Two of these carry a robot's whole supply, 12 V with a 25 A fuse further on, from a plug-in battery to soldered leads, so 80 a year are needed. Each passes through a 1.4 x 6.6 mm slot in the end wall of a plastic socket, 7 mm from the socket's middle; over the rear 1 mm the slot is widened to 3.2 mm, as room for a bend; measured from that wall's rear face, the battery's spring slot begins 7.7 mm in, is 8.7 mm deep, takes a 0.8 mm blade up to 7 mm wide and has a mouth flared to 3 mm. Behind the wall, a 2.2 mm screw stands 7 mm outboard of the blade, and a clamping cover bridges both contacts right behind their blades and reaches 11 mm outboard; the lead must be soldered beyond it. The pack is pushed in and pulled out daily, at times with a 100 N shove on the pair.

A flat strip with a single bend does the whole job: the blade goes forward into the battery and the foot lies on the wall. I cut it by laser from 0.8 mm brass, the slot's own thickness, and make it 6 mm wide. At 25 A that is 5.2 A/mm², and 8.7 A/mm² for the short stretch beside the 2.4 mm screw hole.

The blade is 15 mm long, so it enters the slot by 7.3 mm and stays clear of its end. Its tip is ground on both faces over 1.5 mm, down to 0.3 mm, and its corners are cut by 1 mm, so it finds the flared mouth without scraping the springs. The foot is 17 mm long and leaves 6 mm outside the cover for the solder joint. The cover also takes the shove: it bears on the foot from 1.2 mm beside the blade's middle, so 50 N a blade gives 50 x 1.2 / 0.64 = 94 MPa, which cold-rolled brass carries easily. Held by its screw alone, 7 mm away, the foot would see 547 MPa and fold, so the pack is never plugged in without the cover. The bend's inner radius equals the thickness, which this brass takes without cracking. Tumbling removes burrs, and 3 µm of tin over 2.5 µm of nickel, which holds back the brass's zinc, keeps contact and solder face clean.

The part in build123d (millimetres):

```python
"""Battery contact."""

from build123d import *

M2_CLEAR = 2.4
BLADE_T = 0.8
BLADE_W = 6
BLADE_L = 15
BLADE_FOOT = 17
BLADE_HOLE = 7
BLADE_POINT = 1
BLADE_BEVEL = 1.5
BLADE_LAND = 0.3
HIGH = (Align.CENTER, Align.CENTER, Align.MAX)
SIDES = (-1, 1)


def sink(seats, d, depth, above=0):
    """A hole into the work at each seat, begun some way above it."""
    with Locations(*[s * Pos(0, 0, above) for s in seats]):
        Cylinder(d / 2, depth + above, align=HIGH, mode=Mode.SUBTRACT)


t = BLADE_T
with BuildPart() as blade:
    with BuildSketch(Plane.XZ) as profile:
        Polygon((BLADE_FOOT, 0), (BLADE_FOOT, t), (-t / 2, t), (-t / 2, -BLADE_L), (t / 2, -BLADE_L), (t / 2, 0), align=None)
        fillet(profile.vertices().sort_by_distance((t / 2, 0))[0], t)
        fillet(profile.vertices().sort_by_distance((-t / 2, t))[0], 2 * t)
    extrude(amount=BLADE_W / 2, both=True)
    chamfer(blade.edges().filter_by(Axis.X).group_by(Axis.Z)[0], BLADE_POINT)
    with BuildSketch(Plane.XZ):
        for side in SIDES:
            Polygon(*[(side * x, z) for x, z in ((BLADE_LAND / 2, -BLADE_L), (t / 2, -BLADE_L), (t / 2, BLADE_BEVEL - BLADE_L))][::side], align=None)
    extrude(amount=BLADE_W, both=True, mode=Mode.SUBTRACT)
    sink([Pos(BLADE_HOLE, 0, t)], M2_CLEAR, t)

result = blade.part
```
